Under a gripper's motor plate hangs a circuit board, held at four points beside the spinning rotor. Counting down from the plate's underside, the board's top is at 26.4. At each point an M2.5 screw comes through a tapped hole in the plate and stands out 4.7; it holds the gear case and must not work loose. From below, an M2 x 5 screw passes the 1.6 board. The points lie 22 from the motor's axis, and the rotor, radius 19.5, turns between depths 2.5 and 20. Someone pushing in the supply plug loads the board sideways with about 30 N, shared by all four supports. The space is closed and warm. The year's need is 1,200 pieces.

The screw that stands out of the plate can do two jobs: carry the board's support and be locked by it. So each support is a long nut, tapped M2.5 at the top, 5.5 deep for the 4.7 of screw, and M2 at the bottom, 4 deep.

Beside the rotor there is 2.5 from the support's axis to the rim. The shank is round and 4 across, which leaves 0.5. The hexagon for the spanner, 4.5 over its flats, needs more room and is placed on the lowest 5 mm, clear below the rotor.

The thinnest section is round the M2.5 thread. A quarter of the plug's 30 N, acting over 26.4, bends it with 198 N mm / 5.3 mm³ = 37 MPa. Brass bears that, taps cleanly at both ends and is not drawn to the rotor's magnets. It is turned from hexagon bar, so the flats need no milling.

The model, in CadQuery:

```python
"""Pillar. Round beside the rotor, with a hexagon below it; it is also the lock nut of its M2.5 screw.

The solid's z counts up from the board's top; the motor plate's underside is at 26.4.
The Z_ names are heights above the gripper's mounting face."""

import math

import cadquery as cq

PITCH = {1.2: 0.25, 2: 0.4, 2.5: 0.45, 3: 0.5}  # ISO metric coarse
BOSS_H = 8.5
COVER_T = 4
HOUSING_H = 41.5
DECK_SPIGOT_H = 1
RING_BODY = 8
MOTOR_PLATE_T = 6
DRIVER_T = 1.6
DRIVER_LIFT = 0.1
PILLAR_D = 4
PILLAR_AF = 4.5
PILLAR_HEX = 5
PILLAR_THREADS = (5.5, 4)
Z_HOUSING = BOSS_H + COVER_T
Z_DECK = Z_HOUSING + HOUSING_H
Z_RING = Z_DECK - DECK_SPIGOT_H - RING_BODY
Z_MOTOR = Z_RING - MOTOR_PLATE_T
Z_DRIVER = Z_HOUSING + DRIVER_LIFT - DRIVER_T
PILLAR_L = Z_MOTOR - Z_DRIVER - DRIVER_T


def pilot_depth(size, depth):
    """The tap drill goes three pitches deeper than the thread."""
    return depth + 3 * PITCH[size]


def tapped(workplane, size, depth):
    """A blind tapped hole at each of the workplane's points."""
    return workplane.cboreHole(size - PITCH[size], size, depth, pilot_depth(size, depth))


pillar = (
    cq.Workplane("XY")
    .polygon(6, PILLAR_AF / math.cos(math.pi / 6))
    .extrude(PILLAR_HEX)
    .faces(">Z")
    .workplane()
    .circle(PILLAR_D / 2)
    .extrude(PILLAR_L - PILLAR_HEX)
)
pillar = tapped(pillar.faces(">Z").workplane(), 2.5, PILLAR_THREADS[0])
pillar = tapped(pillar.faces("<Z").workplane(), 2, PILLAR_THREADS[1])

result = pillar
```
